Each drive wheel of an indoor service robot hangs on a rocking aluminium arm, which turns on a fixed steel pin of 9.94 mm. The arm is 25 mm thick and has a 14 mm bore for the pin's bearings, one entered from each face; this part is that bearing. A fixed steel bracket stands 2.2 mm outside each face, and the arm must not rub on it. The arm rocks 5.7 degrees each way and never turns fully, with up to 200 N across one bearing, in floor dust and without regular greasing. The firm needs 600 a year.

Slow rocking under a steady load suits a plain bearing; a ball bearing would only dent its races over so small an angle. I turn it from phosphor bronze, with outside and bore in one chucking so that they run true to each other.

The outside is 14.04 mm, a 0.04 mm press in the 14 mm bore, and a 0.4 x 1 mm taper leads it in. The bore is 10 mm, 0.06 over the pin before pressing, which closes it slightly. The barrel is 10 mm long, so two of them leave 5 mm free in the middle of the arm.

A flange of 20 x 2 mm keeps the arm off the bracket and leaves 0.2 mm of float at each face. With the flange, 12 mm of bore bears on the pin: 200 / (10 x 12) = 1.7 MPa, which is light for bronze.

CAD program (CadQuery, mm):

```python
"""Pivot bush."""

import cadquery as cq

BUSH_BORE, BUSH_D, BUSH_LONG, BUSH_FLANGE = 10, 14.04, 10, (20, 2)


def bush_line():
    r, flange, low = BUSH_D / 2, BUSH_FLANGE[0] / 2, -BUSH_FLANGE[1]
    return [(r - 0.4, BUSH_LONG), (r, BUSH_LONG - 1), (r, 0), (flange, 0), (flange, low)]


points = [(BUSH_BORE / 2, -BUSH_FLANGE[1]), (BUSH_BORE / 2, BUSH_LONG), *bush_line()]

result = cq.Workplane("XZ").polyline(points).close().revolve(360, (0, 0, 0), (0, 1, 0))
```
